A patrol robot speaks through a grille at the back of its shell, and this part holds the loudspeaker close behind it. Measure from the robot's axis and the top of the deck that carries the part. The grille's centre is straight to the rear, 48.2 mm up. The shell's inner face has a radius of about 187 mm at 80 mm up, and is wider below. The loudspeaker weighs 110 g. Its flange is 56 mm across, with M4 holes 33 mm to each side, and its body behind that is 50 mm across and 24 mm deep. The deck has M4 threads 157 mm to the rear and 33 mm to each side. Ten are needed a year.

One bend joins the level deck to an upright face, so I laser cut and fold 3 mm 5052-H32 sheet, which takes a tight bend without cracking.

The upright's outer face stands 177 mm from the axis. It is 80 mm wide and ends 80 mm above the deck, where its corners reach a radius of 181.5 mm and clear the shell by nearly 6 mm. That is as near to the grille as I want to go.

A 52 mm hole passes the loudspeaker's body and leaves its flange to bear on the face. The sheet is thinner than an M4 screw needs, so clinch nuts go in beside the hole.

The foot reaches 28 mm inward. Its screws lie 33 mm from the middle, where a key passes beside the 50 mm body.

The part in build123d (millimetres):

```python
"""Speaker bracket. Holds the loudspeaker close behind its grille; z = 0 is the floor under the robot, 699.76 below the deck's top, and +y is the rear"""

import math
from build123d import *

THICK = 4.76
DECK = 3.04
CLEAR = {3: 3.4, 4: 4.5, 5: 5.5, 6: 6.6}
CLINCH = {3: 4.2, 4: 5.4, 5: 6.4}  # holes for clinch nuts, which go wherever sheet is thinner than its screw
UPPER_DECK_Z = 695
SPEAKER_D = 56
SPEAKER_SCREWS = 66
SPEAKER_Y = 177
SPEAKER_Z = 748


def polar(radius, degrees):
    return radius * math.cos(math.radians(degrees)), radius * math.sin(math.radians(degrees))


def ring_of(diameter, count, start=0):
    return [polar(diameter / 2, start + 360 * k / count) for k in range(count)]


def frame(origin, z=(0, 0, 1), x=None):
    return Location(Plane(origin, x_dir=x, z_dir=z))


def outline(corners):
    """A face inside corners (x, y); a third number rounds that corner or, if negative, chamfers it."""
    points, edges, ends = [Vector(*c[:2]) for c in corners], [], []
    for k, (corner, here) in enumerate(zip(corners, points)):
        size = corner[2] if len(corner) > 2 else 0
        back, ahead = (points[k - 1] - here).normalized(), (points[(k + 1) % len(points)] - here).normalized()
        half = math.radians(back.get_angle(ahead)) / 2
        reach = size / math.tan(half) if size > 0 else -size
        a, b = here + back * reach, here + ahead * reach
        ends.append((a, b))
        if size > 0:
            edges.append(Edge.make_three_point_arc(a, here + (back + ahead).normalized() * (size / math.sin(half) - size), b))
        elif size < 0:
            edges.append(Edge.make_line(a, b))
    edges += [Edge.make_line(ends[k - 1][1], ends[k][0]) for k in range(len(ends)) if (ends[k - 1][1] - ends[k][0]).length > 1e-6]
    face = Face(Wire(edges))
    return face if face.normal_at().Z > 0 else -face


def bent_strip(corners, thickness):
    """The section of sheet that lies to the left of the line through corners, bent with an inside radius of one thickness."""
    points = [Vector(*c) for c in corners]
    lefts = [Vector(0, 0, 1).cross(b - a).normalized() for a, b in zip(points, points[1:])]
    near, far = [tuple(points[0])[:2]], [tuple(points[0] + lefts[0] * thickness)[:2]]
    for point, a, b in zip(points[1:], lefts, lefts[1:]):
        outside = a.cross(b).Z > 0
        near.append((point.X, point.Y, thickness * (1 + outside)))
        far.append((*tuple(point + (a + b) * (thickness / (1 + a.dot(b))))[:2], thickness * (2 - outside)))
    return outline(near + [tuple(points[-1])[:2], tuple(points[-1] + lefts[-1] * thickness)[:2]] + far[::-1])


DOWN = (Align.CENTER, Align.CENTER, Align.MAX)


def holes(spots, diameter, depth, on=Location()):
    """Holes that go in along -z of the plane on."""
    with Locations(*[on * (spot if isinstance(spot, Location) else Pos(*spot)) for spot in spots]):
        Cylinder(diameter / 2, depth, align=DOWN, mode=Mode.SUBTRACT)


def top(z):
    return Pos(0, 0, z)


def rearward(y, z):
    return frame((0, y, z), (0, 1, 0), (-1, 0, 0))


SPEAKER_SPOTS = ring_of(SPEAKER_SCREWS, 2)
SPEAKER_FOOT_SPOTS = [(x, SPEAKER_Y - 20) for x, _ in SPEAKER_SPOTS]

foot, face = UPPER_DECK_Z + THICK, rearward(SPEAKER_Y, SPEAKER_Z)
with BuildPart() as bracket:
    extrude(Plane.YZ * bent_strip([(SPEAKER_Y - 28, foot), (SPEAKER_Y, foot), (SPEAKER_Y, SPEAKER_Z + 32)], DECK), SPEAKER_SCREWS / 2 + 7, both=True)
    holes(SPEAKER_FOOT_SPOTS, CLEAR[4], DECK, top(foot + DECK))
    holes([(0, 0)], SPEAKER_D - 4, DECK, face)
    holes(SPEAKER_SPOTS, CLINCH[4], DECK, face)

result = bracket.part
```
